A vehicle's front axle beam, a steel plate 19.05 mm thick with a 35.2 mm hole, rocks on this hub, which is welded into it and lies centrally in the plate's thickness. The hub turns on two fixed 15 mm journals through spherical bearings (outer ring 26 x 9 mm, inner ring 12 mm wide, 16 kN); the journals' supports face each other 57 mm apart, each journal's shoulder stands 1.5 mm proud of its support, and 0.5 mm of play is wanted at each end. The pivot carries 4 kN vertically, from two swivel casters under the beam whose wheels trail 27 mm to the front or rear of its middle, and rocks 2 degrees each way; 300 hubs are needed a year.

The length follows from the gap. At each end the journal's shoulder takes 1.5 mm, the play 0.5, and the inner ring stands 1.5 out of the outer one, so 57 - 7 = 50 mm remain. The bearings' middles are then 50 - 9 = 41 mm apart, and the casters' trail puts the load 27 mm off the hub's middle, beyond one of them. That one carries 4 x (20.5 + 27) / 41 = 4.6 kN of its 16 radially, and the other is lifted with 0.6; thrust along the pivot is still to be tested.

I turn the hub from heavy-wall S235 tube, 38.1 outside and 22.2 inside. Each end has a 25.97 mm seat, 9 deep, a press fit for the outer ring with the tube's own bore as its stop.

One end is turned down to 34.94 mm as far as a shoulder 9.5 mm past the middle. The beam slides over it, stops there and so sits centrally. The wall over the seat is still 4.5 mm. Welding would distort the seats, so they are bored to size afterwards.

The model, in CadQuery:

```python
"""Beam hub."""

import cadquery as cq

LEAD_IN = 0.5
LEVER_T = 19.05
PIVOT_RING_W = 9
PIVOT_SEAT = 25.97  # a press fit for its outer ring
TUBE_D = 38.1
TUBE_BORE = 22.225
SPIGOT_D = 34.94
BEAM_HUB_L = 50


def turned(profile):
    """A solid of revolution about z through (r, z)."""
    return cq.Workplane("XZ").polyline(profile).close().revolve(360, (0, 0), (0, 1))


def hub(length, *shoulders):
    """A tube with a bearing seat bored in each end; its upper end, or both, are turned down as far as a shoulder."""
    end, seat, spigot = length / 2, length / 2 - PIVOT_RING_W, SPIGOT_D / 2
    inside = [(TUBE_BORE / 2, seat), (PIVOT_SEAT / 2, seat), (PIVOT_SEAT / 2, end - LEAD_IN), (PIVOT_SEAT / 2 + LEAD_IN, end)]
    upper, lower, *_ = *[[(spigot - LEAD_IN, end), (spigot, end - LEAD_IN), (spigot, z), (TUBE_D / 2, z)] for z in shoulders], [(TUBE_D / 2, end)]
    return turned([*inside, *upper, *[(r, -z) for r, z in reversed(inside + lower)]])


result = hub(BEAM_HUB_L, -LEVER_T / 2)
```
